Background: a drive is screwed to a thin steel rail on its right side, and the space between the two has to be filled where the screw passes. Datum: the screw's axis; "rear" is toward the drive's connector.

- Space between rail and drive: 1.05 mm.
- Rail: 0.8 mm steel, with a 90 degree countersink 6.3 mm wide at its outer face, 0.45 mm deep, then a plain 5.4 mm hole.
- Screw: countersunk M3, head 5.5 mm across and flush with the rail, its cone ending 1.65 mm below the rail's outer face; tightened to 0.45 Nm.
- The rail is 8 mm high up to 0.6 mm ahead of the axis, then narrows evenly to 5.2 mm at its end, 7.4 mm behind the axis, where its corners are rounded by 0.8 mm. Nothing may show beyond it.
- The part stays on the rail when the drive is taken out.
- 200,000 a year.

The screw's head is hardly wider than the rail's plain hole, so this part carries nearly all of the clamping force. I make it of 1 mm DC01 steel, pierced, countersunk and blanked from strip, then spot-welded to the rail and plated with it. That leaves 0.05 mm for sliding the drive in.

The countersink continues the rail's cone: 6.3 mm less 2 x 0.8 mm is 4.7 mm at the outer face. It is 0.45 mm deep and ends in a 3.8 mm hole. At 0.45 Nm the screw pulls with roughly 0.45 / (0.2 x 0.003) = 750 N. The cone's projected ring, from 3.8 to 4.7 mm, is 6 mm2, so the steel sees about 125 MPa.

The plate is 13 mm long and 6.5 mm high. From 2.4 mm behind the axis it narrows to 5.2 mm at the end, and so its edges keep to the rail's outline. Its rear corners are rounded by 0.8 mm, like the rail's: with 0.6 mm, as at the front, they would show 0.05 mm beyond them.

The part in CadQuery (millimetres):

```python
"""Spacer."""

import cadquery as cq

CASE_L = 105
SIDE_SCREW_Y = 97.6
SHEET_T = 0.8
SPACER_T = 1
TAPER_Y = 97
TIP_H = 5.2
SINK_D = 6.3
SINK_DEPTH = 0.45
SPACER_SINK_D = SINK_D - 2 * SHEET_T
SPACER_Y = 92
SPACER_H = 6.5


def spacer_corners(end):
    """As (y, z) about the screw's axis: y to the rear, z up. They are drawn along X and Y, and the face toward the rail is on top."""
    y0, y1, z = SPACER_Y - SIDE_SCREW_Y, end - SIDE_SCREW_Y, SPACER_H / 2
    knee = TAPER_Y + 3 - SIDE_SCREW_Y
    edge = [(y0, z), (knee, z), (y1, TIP_H / 2)]
    return [*[(y, -z) for y, z in edge], *edge[::-1]]


end = CASE_L

result = (
    cq.Workplane("XY")
    .polyline(spacer_corners(end))
    .close()
    .extrude(SPACER_T)
    .edges("|Z")
    .edges("<X")
    .fillet(0.6)
    .edges("|Z")
    .edges(">X")
    .fillet(0.8)  # as the rail's corners, so that nothing shows beyond them
    .faces(">Z")
    .workplane(origin=(0, 0, SPACER_T))
    .cskHole(SPACER_SINK_D - 2 * SINK_DEPTH, SPACER_SINK_D, 90)
)
```
